A robot's wrist tilt is driven round a right angle, one to one, and this is the driven gear. All distances run from the point where the two axes cross.

The driving gear has 20 straight teeth of module 4, with a 20° pressure angle and 12 mm of face. Our gear goes on a 20 mm reducer shaft whose tip is at 40 mm and whose shoulder is at 84 mm. A 6 x 6 mm key, sunk 3.5 mm, lies between 43 and 81 mm. The shaft can be backed from behind while the gear is fitted.

A smaller gear turns inside the driving one, on the same axis. Its rim comes within 29.1 mm along our axis, 25 mm to the side of it. The housing is 95 mm across.

Torque is 20 N m steady and 45 N m at peak, both ways, at 1,320 rpm in grease. 300 a year.

One to one fixes the teeth: 20 of module 4, cut on a 45° cone. At the middle of the face the radius is 35.8 mm, so the peak of 45 N m gives about 1,260 N on a tooth and some 85 N/mm² at its root. Strength is easy; wear from constant reversing decides. I take 16MnCr5 and case-harden it.

A front face level with the teeth' inner ends, at 29.3 mm, would run 0.2 mm from the small gear. I dish it to 35 mm, which leaves 5.9 mm.

A 38 mm hub runs back to the shoulder at 84 mm, so the bore covers the whole key and the shoulder sets the gear's place. Over the keyway 6.2 mm of wall remain. The bore is ground to 19.97 mm for a light press fit, so that reversals don't work it loose.

The blank is turned, the keyway broached right through, and the teeth milled before hardening.

The part in CadQuery (millimetres):

```python
"""J5 mitre wheel."""

import math
import cadquery as cq

TIGHT = 0.03  # press fits
KEY = 6
KEY_IN_HUB = 2.8
SHAFT_D = 20
J5_OUT = -88
LARGE_MITRE = dict(module=4, teeth=20, face=12)  # straight teeth


def half_tooth(module, teeth, r, backlash):
    """Half the angle that a 20 degree involute tooth takes up at radius r."""
    pressure = math.radians(20)
    at = math.acos(min(module * teeth / 2 * math.cos(pressure) / r, 1))
    return (math.pi / 2 - backlash / module) / teeth + math.tan(pressure) - pressure - math.tan(at) + at


MITRE_BACKLASH = 0.06


def on_cone(distance, height):
    """A point of a mitre gear whose apex is the origin: along the pitch cone and above it."""
    return cq.Vector((distance + height) * math.sqrt(0.5), 0, (distance - height) * math.sqrt(0.5))


def mitre_flank(module, teeth, face, count=5):
    """Cone distance, and (height, half width) of a tooth space on the back cone from root to tip."""
    cone, virtual = module * teeth * math.sqrt(0.5), teeth * math.sqrt(2)
    radii = [cone + module * (-1.2 + 2.4 * k / (count - 1)) for k in range(count)]
    gap = [math.pi / virtual - half_tooth(module, virtual, r, MITRE_BACKLASH) for r in radii]
    return cone, [(r * math.cos(a) - cone, r * math.sin(a)) for r, a in zip(radii, gap)]


def mitre_rim(module, teeth, face):
    """Half section of the toothed rim, from the toe over the tips to the heel."""
    cone = module * teeth * math.sqrt(0.5)
    toe, heel, back = on_cone(cone, module) * (1 - face / cone), on_cone(cone, module), on_cone(cone, -1.6 * module)
    return [(round(p.x, 2), round(p.z, 2)) for p in (toe - cq.Vector(1, 0, 0), toe, heel, back)]


def mitre_spaces(module, teeth, face):
    """The spaces between straight bevel teeth, with the first space on +x."""
    cone, flank = mitre_flank(module, teeth, face)
    back_cone = cq.Plane(origin=(0, 0, 0), xDir=(1, 0, -1), normal=(1, 0, 1))
    sections = []
    for scale_by in (0.62, 1.08):
        left, right = ([(h * scale_by, side * w * scale_by) for h, w in flank] for side in (1, -1))
        sections.append(
            cq.Workplane(back_cone)
            .workplane(offset=cone * scale_by)
            .spline(left)
            .lineTo(*right[-1])
            .spline(right[-2::-1], includeCurrent=True)
            .close()
            .val()
        )
    space = cq.Solid.makeLoft(sections, True)
    return cq.Workplane().newObject(
        [space.rotate(cq.Vector(0, 0, 0), cq.Vector(0, 0, 1), k * 360 / teeth) for k in range(teeth)]
    )


def mitre_section(sizes, dish, hub, bore):
    """Half section of a mitre gear: the dished front, the rim, then the hub's and the bore's corners."""
    rim = mitre_rim(**sizes)
    return [(round(rim[0][0] - (dish - rim[0][1]) * 0.6, 2), dish), *rim, (rim[-1][0], math.ceil(rim[-1][1] + 2)),
            (hub[0][0], math.ceil(rim[-1][1] + 2)), *hub, *bore]


def mitre_bore(d, front, back):
    r = (d - TIGHT) / 2
    return [(r + 0.5, back), (r, back - 0.5), (r, front)]


J5_WHEEL_BACK = -J5_OUT - 4
J5_WHEEL = mitre_section(LARGE_MITRE, 35, [(19, J5_WHEEL_BACK - 1), (18, J5_WHEEL_BACK)], mitre_bore(SHAFT_D, 35, J5_WHEEL_BACK))

blank = (
    cq.Workplane("XZ")
    .polyline([(-r, h) for r, h in J5_WHEEL])
    .close()
    .revolve(360, (0, 0), (0, 1))
)
keyway = cq.Workplane("XY").box(SHAFT_D / 2 + KEY_IN_HUB, KEY, J5_WHEEL_BACK + 1, centered=(False, True, False))

result = blank.cut(keyway).cut(mitre_spaces(**LARGE_MITRE))
```
